Inside the upper contact of a pole-top fuse, a coil spring presses a bronze leaf away from a steel hood. A small post on the hood keeps the spring central and limits how far the leaf can jump. Distances are from the hood's inner face.

- Hood: 3 mm sheet with a 6.2 mm hole. The post is fixed there for good, square to the sheet.
- Spring: 18.6 mm bore, 2.2 mm wire, closed end coils. It rests on the hood round the post and must not rub on it further down.
- Leaf: a raised boss with a flat top, 13 mm across, faces the post at 26.5 mm.
- The leaf must be free to rise 2.5 mm, for the fuse's button to pass, and must be stopped before it has risen 6 mm.
- The post takes the leaf's recoil as a blow along its axis.
- Needed: 20,000 a year, for 30 years outdoors.

The post needs three diameters: one to centre the spring, one to stop the leaf and one to hold it in the hood. Turning them from bar as thick as the collar would cut most of it away. At 20,000 a year it is headed from 8 mm wire of C10C, which is soft enough to upset and to rivet. It is hot-dip galvanised together with the hood, after riveting, so that the riveted head is coated too. Where the weather takes 1.5 µm of zinc a year, 30 years need 45 µm: a coat of about 55 µm lasts, while plating of 10 µm would be gone in 7 years. The coat takes less than 0.1 mm of the collar's clearance.

The collar is 17.8 mm across, 0.4 mm clear of the spring's bore all round. It is 3 mm high, more than the 2.2 mm wire, so it holds the end coil. It takes up 15 mm of wire, less than two diameters, which upsets without buckling.

Below the collar the stem stays at 8 mm, 5 mm clear of the coils. It reaches 21 mm from the hood, so the leaf can rise 26.5 − 21 = 5.5 mm before its boss strikes the end.

A 6 mm tenon passes through the hood and is riveted over to a 9 mm head. The blow presses the collar against the sheet, so the riveted head doesn't carry it.

CAD program (CadQuery, mm):

```python
"""Spring post."""

import cadquery as cq

HOOD_T = 3.04
CONTACT_SPRING = dict(wire=2.2, outer=23)
POST_D, POST_L, POST_TENON = 8, 21, 6


def spun(corners):
    """A body of revolution about z from corners (r, z)."""
    return cq.Workplane("XZ").polyline(corners).close().revolve(360, (0, 0), (0, 1))


def post_profile(head):
    """The collar centres the contact spring, the stem stops the leaf's recoil"""
    collar = CONTACT_SPRING["outer"] / 2 - CONTACT_SPRING["wire"] - 0.4
    return [(0, -POST_L), (POST_D / 2, -POST_L), (POST_D / 2, -3), (collar, -3), (collar, 0), (POST_TENON / 2, 0), (POST_TENON / 2, HOOD_T), *head]


result = spun(post_profile([(4.5, HOOD_T), (3.5, HOOD_T + 1.2), (0, HOOD_T + 1.2)]))
```
